Body of a surface-mounted door bolt: screwed to the door, it guides a sliding bar and stops it both ways. x runs inward from the door's edge, y from the bar's middle line, z from the door's face.

- Bar: 13.5 x 3 mm, front face at z 8.5, may sink 0.5. Nose at x −12.5 shot, 3 drawn; round tail (radius 8) at 65.5 and 81.
- Knob on the bar: 11 mm across, stopped at x 57, riveted there from behind with a 6.5 mm punch.
- Friction leaf under the bar: 39 x 10.5 mm, 3.7 high, centred at x 29.75, with 2.4 mm holes at y ±2.5.
- Loads: 300 N on the bar at x −6.75, towards the door; 100 N against either stop; knob pulled 200 N, pressed 100.
- Wood screws of 3.5 or 4 mm.
- Room: 100 x 40 mm.
- Indoors or sheltered; 200,000 a year.

The guides must stand 10.3 mm high. Stretched from a closed sheet they would tear, and separate straps cost assembly. So I cut two half-plates joined by three straps and fold the straps up, which draws the halves together to a 0.3 mm seam. Dies pay at this volume. DC01 takes the bends, and zinc protects it.

Two bridges, 14.4 mm wide inside, guide the bar with 0.9 mm of side play. The third strap, only 5.2 mm wide inside, stops the tail. The knob stops against the rear bridge.

Four tabs turned up to z 5 catch the sinking bar. The front pair takes 300 x 58.25 / 51.5 = 339 N, or 126 MPa at the roots. In 1.5 mm sheet that would be 151, above DC01's lowest yield of 140, so the sheet is 1.8 mm.

Two pegs, 2 mm across, locate the leaf. An opening behind the rear bridge admits the punch. Six 4.8 mm holes take the screws, though beside the front bridge an 8 mm head overlaps the foot of the bend by 0.7 mm. Set a 4 mm screw there 0.4 mm outward in its hole: that leaves 0.3 mm, where the bend has risen only 0.05.

The part in FreeCAD (millimetres):

```python
"""Plate."""

import math

import FreeCAD as App
import Part
from FreeCAD import Vector

CORNER_R = 0.8  # of punched outlines
SHEET = 1.8
BEND_R = SHEET / 2
PLATE_L, PLATE_W, BODY_L = 85.5, 35, 56.5
NECK, CROWN, TAB = (57, 12.5, 2), (71.3, 18.3, 19), (82.3, 7.4, 2)  # corners of the tail: x, y, radius
SEAM = 0.3  # the hairline between the halves
SCREW_D, SCREW_ROW = 4.8, 13.2  # clears a wood screw of 3.5 or 4 mm
SCREWS = [(x, side * y) for x, y in ((12, SCREW_ROW), (33, SCREW_ROW), (69, 10.7)) for side in (1, -1)]
FRONT_X, REAR_X, BRIDGE_L, BRIDGE_GAP, BRIDGE_H = 8, 41.5, 10, 14.4, 10.3
LOOP_L, LOOP_GAP, LOOP_H, LOOP_R = 4.8, 5.2, 10.6, 1.9
LOOP_X = PLATE_L - LOOP_L
AHEAD, BEHIND, AHEAD_R, WINDOW_R = 3.5, 2.5, 3.3, 2.4  # reliefs on either side of a strap
ROOT_LAP = 0.2  # flat at the root of a bend
RIVET_END, RIVET_W = 63.2, 11.4  # opening for the riveting punch
REST_H = 5  # two rests are turned up from each half; they back the bar against the door's load and the thumb
NOSE_REST_Y, NOSE_REST_L = 5, FRONT_X - AHEAD  # root and length of the one at the door's edge
TAIL_REST_Y = RIVET_W / 2 - SHEET  # outer edge of the one at the opening's end: the pair is wider than the rivet's head
PEG_D, PEG_H, PEG_Y = 2, 1, 2.5  # half-sheared pegs for the leaf
LEAF_X = (FRONT_X + REAR_X + BRIDGE_L) / 2
BRIDGE, LOOP = (BRIDGE_GAP, BRIDGE_H, BEND_R), (LOOP_GAP, LOOP_H, LOOP_R)  # hats: gap, height, top radius
STRAPS = [(FRONT_X, BRIDGE_L, BRIDGE), (REAR_X, BRIDGE_L, BRIDGE), (LOOP_X, LOOP_L, LOOP)]  # x, length, hat
YZ = App.Rotation(Vector(1, 1, 1), 120)  # stands a section up along +x
XZ = App.Rotation(Vector(1, 0, 0), 90)  # stands a section up along -y


def foot(gap):
    """How far from the middle a strap's foot runs out into the plate."""
    return gap / 2 + SHEET + BEND_R


def relief_ahead(x, gap, r):
    return [(x, gap / 2 + SHEET, 0), (x - AHEAD, gap / 2 + SHEET, r)]


def relief_behind(x, to_y):
    return [(x + BEHIND, to_y, CORNER_R), (x + BEHIND, BRIDGE_GAP / 2 + SHEET, WINDOW_R), (x, BRIDGE_GAP / 2 + SHEET, 0)]


RIM = [(PLATE_L, foot(LOOP_GAP) + ROOT_LAP, 0), (PLATE_L - CORNER_R, TAB[1], CORNER_R), TAB, CROWN, NECK,
       (BODY_L, PLATE_W / 2, CORNER_R), (0, PLATE_W / 2, CORNER_R)]
FRONT_EDGE = relief_ahead(FRONT_X, BRIDGE_GAP, AHEAD_R)
MIDDLE_EDGE = relief_ahead(REAR_X, BRIDGE_GAP, AHEAD_R) + [(REAR_X - AHEAD, SEAM / 2, CORNER_R)] + relief_behind(FRONT_X + BRIDGE_L, SEAM / 2)
TAIL_EDGE = relief_ahead(LOOP_X, LOOP_GAP, WINDOW_R) + [(LOOP_X - AHEAD, SEAM / 2, CORNER_R)]
OPENING_EDGE = [(RIVET_END, RIVET_W / 2, CORNER_R)] + relief_behind(REAR_X + BRIDGE_L, RIVET_W / 2)
INNER_EDGE = (TAIL_EDGE + [(RIVET_END, SEAM / 2, 0)] + OPENING_EDGE + MIDDLE_EDGE + FRONT_EDGE
              + [(NOSE_REST_L, NOSE_REST_Y, 0), (0, NOSE_REST_Y, 0)])


def rounded(corners):
    """A closed outline from its corners: x, y, radius. The first corner is sharp."""
    first = Vector(corners[0][0], corners[0][1], 0)
    here = first
    edges = []
    for before, (x, y, r), after in zip(corners, corners[1:], corners[2:] + corners[:1]):
        corner = Vector(x, y, 0)
        back = (Vector(before[0], before[1], 0) - corner).normalize()
        onward = (Vector(after[0], after[1], 0) - corner).normalize()
        half_angle = back.getAngle(onward) / 2
        reach = r / math.tan(half_angle)
        start, end = corner + back * reach, corner + onward * reach
        edges.append(Part.LineSegment(here, start).toShape())
        if r:
            middle = corner + (back + onward).normalize() * (r / math.sin(half_angle) - r)
            edges.append(Part.Arc(start, middle, end).toShape())
        here = end
    edges.append(Part.LineSegment(here, first).toShape())
    return Part.Face(Part.Wire(edges))


def bent(section, length, origin, rotation):
    """A bent piece of sheet from its section."""
    piece = rounded(section).extrude(Vector(0, 0, length))
    piece.Placement = App.Placement(origin, rotation)
    return piece


def hat(span, gap, height, top_r, t=SHEET):
    """The section of a strap that is bent to a hat; the radius at its feet is half its thickness."""
    end, inner, outer = span / 2, gap / 2, gap / 2 + t
    return [(-end, 0, 0), (-inner, 0, 1.5 * t), (-inner, height - t, top_r),
            (inner, height - t, top_r), (inner, 0, 1.5 * t), (end, 0, 0),
            (end, t, 0), (outer, t, t / 2), (outer, height, top_r + t),
            (-outer, height, top_r + t), (-outer, t, t / 2), (-end, t, 0)]


def rest(root):
    """The section of a tab that is turned up from the plate."""
    r = BEND_R + SHEET
    return [(root + ROOT_LAP, 0, 0), (root - r, 0, r), (root - r, REST_H, 0),
            (root - BEND_R, REST_H, 0), (root - BEND_R, SHEET, BEND_R), (root + ROOT_LAP, SHEET, 0)]


half = rounded(RIM + INNER_EDGE[::-1]).extrude(Vector(0, 0, SHEET))
for x, length, (gap, *_) in STRAPS:
    half = half.cut(Part.makeBox(length, foot(gap), SHEET, Vector(x, 0, 0)))
half = half.fuse(bent(rest(NOSE_REST_Y), NOSE_REST_L, Vector(0, 0, 0), YZ))
half = half.fuse(bent(rest(RIVET_END), TAIL_REST_Y - SEAM / 2, Vector(0, TAIL_REST_Y, 0), XZ))
half = half.fuse(Part.makeCylinder(PEG_D / 2, PEG_H, Vector(LEAF_X, PEG_Y, SHEET)))
half = half.cut(Part.makeCylinder(PEG_D / 2, PEG_H, Vector(LEAF_X, PEG_Y, 0)))

plate = half.fuse(half.mirror(Vector(0, 0, 0), Vector(0, 1, 0)))
for x, length, shape in STRAPS:
    section = hat(2 * (foot(shape[0]) + ROOT_LAP), *shape)
    plate = plate.fuse(bent(section, length, Vector(x, 0, 0), YZ))
for x, y in SCREWS:
    plate = plate.cut(Part.makeCylinder(SCREW_D / 2, SHEET, Vector(x, y, 0)))

result = plate.removeSplitter()
Part.show(result)
```
